A small over-centre spring takes a released switch handle on to ON or OFF. Design the guide that runs through this spring and keeps it straight.

Measure from the guide's pivot, a 6 mm dowel that turns with it in the frame. A second 6 mm pin circles a shaft axis 58 mm below the pivot, at 27 mm radius. It is 43.3 mm from the pivot at either end of the throw and 31 mm at the middle, so the guide swings 26° to each side and must follow the pin throughout.

The spring is 20 mm outside and 15 mm inside. It presses on the two pins through washers of 13 mm bore, 20 mm outside and 2 mm thick, with about 90 N at the ends and 275 N at the middle. One washer slides along the guide.

A 22 mm tube surrounds the shaft axis, and a cover wall lies 8.4 mm above the pivot. The mechanism is greased and works indoors. Quantity: 2,000 a year.

The washers rest directly on the two pins, so the spring's 275 N goes from pin to pin and the guide only has to steer. A flat strip does that, laser cut from 3 mm C45.

The washer bore sets its section. At 12.4 x 3 mm the diagonal is 12.8 mm, which slides in 13 mm with little tilt.

One end has a hole reamed to 5.97 mm, pressed onto the pivot dowel. The other is an open fork, 6.6 mm wide for the 6 mm pin. The fork's floor is 26.7 mm from the pivot, and the pin comes no nearer than 28 mm, so it never bottoms. The prongs end at 45.5 mm, still 2.2 mm beyond the pin's centre at its farthest. About 8° to either side of mid-throw their outer corners pass the tube by only 1.1 mm, so they could not be much longer.

The corners behind the pivot are rounded to 3.7 mm. Square ones would swing to within 0.3 mm of the cover; these keep about 1.5 mm.

The part in CadQuery (millimetres):

```python
"""Return guide. The pivot is at the origin, and +Y runs down from it to the shaft.

SHAFT_Z and RETURN_Z are heights in the switch; only their difference, 58, counts here.
"""

import cadquery as cq

SHAFT_Z = 30
TIGHT = 0.03
RETURN_R = 27
RETURN_Z = 88
RETURN_PIN = 6
RETURN_GUIDE_W = 12.4
RETURN_GUIDE_L = 45.5
RETURN_GUIDE_T = 3
SLOT_PLAY = 0.3
RETURN_DEAD_L = RETURN_Z - SHAFT_Z - RETURN_R
pin = RETURN_PIN
width = RETURN_GUIDE_W
length = RETURN_GUIDE_L
dead_l = RETURN_DEAD_L
thickness = RETURN_GUIDE_T

slot_w = pin + 2 * SLOT_PLAY
hole = cq.Workplane("XY").circle((pin - TIGHT) / 2).extrude(thickness)
slot = (
    cq.Workplane("XY", origin=(0, length, 0))
    .slot2D(2 * (length - dead_l + 1) + slot_w, slot_w, 90)
    .extrude(thickness)
)

result = (
    cq.Workplane("XY", origin=(0, (length - pin) / 2, 0))
    .rect(width, length + pin)
    .extrude(thickness)
    .faces("<Y")
    .edges("|Z")
    .fillet(0.3 * width)
    .cut(hole)
    .cut(slot)
)
```
